One part must carry green LED light to both eyes of a robot speaker and spread it evenly. Datum: desk centre, z up, face to −y, mm; eyes at x ±21.3, z 84.5.

It enters from behind through two bores in the head shell, 17.6 across at y −23 and widening forward by 0.6° a side, with a 0.4 chamfer round the mouth. The tubes end at y −23 and are 20.2 across. A baffle closes in behind at y −21.6.

In front is a black mask, 1.25 to 2.35 under the head's skin. A visor 1.2 thick is glued to its front by a clear 0.05 film round the rim. The skin is 93.5 wide, 77.5 deep, z 38.5 to 119, widest z 73, in cubic quarters with handles 0.635 (crown 0.665). Each eye has an upper and a lower window, 2.45 wide, on a 13.9 circle, with 1.35 between their round ends.

The head is the loudspeaker's air box, whose pressure pushes on the lens with about 0.25 N, to and fro. It must not buzz. 100,000 a year.

A loose lens in a loudspeaker box buzzes, so the fit matters as much as the light. Each eye is a hollow cup with 1.2 mm walls, and a bridge 6 mm wide joins the two into one moulding.

The cups clear their bores by 0.15 mm a side at the flange. Three crush ribs on each, 0.6 mm wide and 0.1 mm tight, grip there. Ramps that stand out of the wall for 1.5 mm let them start easily. The 1.4 mm flange seats on the tubes' ends and fills the space up to the baffle.

The cups' closed ends follow the head's curve, 2.45 mm under its skin. Arcs 2.0 mm wide stand 1.1 mm higher and fill the mask's windows to 0.1 mm below its front, so the lit lines look solid and do not touch the visor.

Translucent green polycarbonate spreads the light, and thin walls suit its injection moulding.

CAD program (FreeCAD, mm):

```python
"""Eye lens. Two diffusing cups on a bridge. Their ends back the eyes' centres, and low arcs on them fill the mask's windows."""

import math
import FreeCAD as App
import Part
from FreeCAD import Vector

DRAFT = 0.6
SLOPE = math.tan(math.radians(DRAFT))
PLAY = 0.15  # mouldings stray by 0.1
CRUSH, CRUSH_W = 0.1, 0.6  # by which a crush rib is tight, and its width
HEAD_W, HEAD_D = 93.5, 77.5
HEAD_TOP, HEAD_BELLY, HEAD_BOTTOM = 119, 73, 38.5
HEAD_FULL, CROWN_FULL = 0.635, 0.665
VISOR_T = 1.2
GLUE_T = 0.05
MASK_T = 1.1
MASK_GAP = 0.1
MASK_DEPTH = VISOR_T + GLUE_T
RECESS = MASK_DEPTH + MASK_T + MASK_GAP
EYE_X, EYE_Z, EYE_D, EYE_LINE, EYE_GAP = 21.3, 84.5, 16.2, 2.3, 1.5
EYES = [(-EYE_X, EYE_Z), (EYE_X, EYE_Z)]
EYE_BORE, EYE_TUBE_D = 17.6, 20.2
LENS_Y = -23
LENS_T = 1.4
LENS_WALL = 1.2
LENS_RIBS, LENS_GRIP, LENS_RAMP = 3, 1.5, 3  # crush ribs on each cup, their land and their lead-in, half of which is sunk in the wall
Y = Vector(0, 1, 0)


def quarter(a, b, full):
    return [(0, b), (full * a, b), (a, full * b), (a, 0)]


def head_heights(depth):
    return (HEAD_TOP - depth - HEAD_BELLY, CROWN_FULL), (HEAD_BOTTOM + depth - HEAD_BELLY, HEAD_FULL)


def head_outline(depth):
    """The head's section on its seam, depth under the skin."""
    edges = []
    for high, full in head_heights(depth):
        for hand in (-1, 1):
            curve = Part.BezierCurve()
            curve.setPoles([Vector(x, 0, HEAD_BELLY + z) for x, z in quarter(hand * (HEAD_W / 2 - depth), high, full)])
            edges.append(curve.toShape())
    return Part.Face(Part.Wire(edges))


def dome(depth, side):
    """Half of the head, depth under the skin, in four smooth patches: side -1 is the front, 1 the back."""
    half_w, half_d, patches = HEAD_W / 2 - depth, HEAD_D / 2 - depth, []
    for high, full in head_heights(depth):
        section = list(zip(quarter(high, side * half_d, HEAD_FULL), (HEAD_FULL, HEAD_FULL, full, full)))
        for hand in (-1, 1):
            patch = Part.BezierSurface()
            patch.increase(3, 3)
            for i, ((z, y), k) in enumerate(section, 1):
                for j, (u, s) in enumerate(quarter(1, 1, k), 1):
                    patch.setPole(i, j, Vector(hand * half_w * u, y * s, HEAD_BELLY + z * s))
            patches.append(patch.toShape())
    skin = Part.makeCompound([*patches, head_outline(depth)])
    skin.sewShape()
    return Part.Solid(skin.Shells[0])


def eye_arcs(width):
    """Both eyes: an upper and a lower arc each, with round ends."""
    r = (EYE_D - EYE_LINE) / 2
    start = math.asin((EYE_GAP + EYE_LINE) / 2 / r)
    faces = []
    for x, z in EYES:
        for turn in (0, math.pi):
            a, b = turn + start, turn + math.pi - start

            def point(radius, angle, along=0):
                return Vector(
                    x + radius * math.cos(angle) - along * math.sin(angle),
                    LENS_Y,
                    z + radius * math.sin(angle) + along * math.cos(angle),
                )

            inner, outer, middle = r - width / 2, r + width / 2, (a + b) / 2
            faces.append(Part.Face(Part.Wire([
                Part.Arc(point(outer, a), point(outer, middle), point(outer, b)).toShape(),
                Part.Arc(point(outer, b), point(r, b, width / 2), point(inner, b)).toShape(),
                Part.Arc(point(inner, b), point(inner, middle), point(inner, a)).toShape(),
                Part.Arc(point(inner, a), point(r, a, -width / 2), point(outer, a)).toShape(),
            ])))
    return faces


def boss(tip, way, d, length, slope=SLOPE):
    """A boss or a cored hole: d across at its tip, widening by the draft along way."""
    return Part.makeCone(d / 2, d / 2 + slope * length, length, tip, way)


deep, outer = 16, EYE_BORE - 2 * PLAY - 32 * SLOPE

hollow = Part.makeCompound([boss(Vector(x, LENS_Y - deep, z), Y, outer - 2 * LENS_WALL, deep + LENS_T) for x, z in EYES])
hollow = hollow.common(dome(RECESS + LENS_WALL, -1))

arcs = Part.makeCompound([face.extrude(Y * -deep) for face in eye_arcs(EYE_LINE - 2 * PLAY)])
arcs = arcs.common(dome(MASK_DEPTH + MASK_GAP, -1))

# it wedges the cup in its bore, so that the air in the head cannot make the lens buzz
rib_points = [(-3 * PLAY, 0), (CRUSH + SLOPE * LENS_GRIP, 0), (CRUSH, LENS_GRIP), (-3 * PLAY, LENS_GRIP + LENS_RAMP)]
rib_profile = [Vector(EYE_BORE / 2 + out, LENS_Y - ahead, -CRUSH_W / 2) for out, ahead in rib_points]
crush_rib = Part.Face(Part.makePolygon(rib_profile + rib_profile[:1])).extrude(Vector(0, 0, CRUSH_W))
ribs = [
    crush_rib.rotated(Vector(0, 0, 0), Vector(0, -1, 0), 90 + i * 360 / LENS_RIBS).translated(Vector(x, 0, z))
    for x, z in EYES
    for i in range(LENS_RIBS)
]

# two discs and the bridge between them
bridge_h = 6
bridge_x = EYE_X - math.sqrt((EYE_TUBE_D / 2) ** 2 - (bridge_h / 2) ** 2)
end_x = EYE_X + EYE_TUBE_D / 2
top, bottom = EYE_Z + bridge_h / 2, EYE_Z - bridge_h / 2
plate = Part.Face(Part.Wire([
    Part.LineSegment(Vector(-bridge_x, LENS_Y, top), Vector(bridge_x, LENS_Y, top)).toShape(),
    Part.Arc(Vector(bridge_x, LENS_Y, top), Vector(end_x, LENS_Y, EYE_Z), Vector(bridge_x, LENS_Y, bottom)).toShape(),
    Part.LineSegment(Vector(bridge_x, LENS_Y, bottom), Vector(-bridge_x, LENS_Y, bottom)).toShape(),
    Part.Arc(Vector(-bridge_x, LENS_Y, bottom), Vector(-end_x, LENS_Y, EYE_Z), Vector(-bridge_x, LENS_Y, top)).toShape(),
])).extrude(Y * LENS_T)

cups = Part.makeCompound([boss(Vector(x, LENS_Y - deep, z), Y, outer, deep) for x, z in EYES])
cups = cups.common(dome(RECESS, -1))
lens = plate.multiFuse([*cups.Solids, *arcs.Solids, *ribs]).removeSplitter()
lens = lens.cut(hollow).removeSplitter()

result = lens
Part.show(result)
```
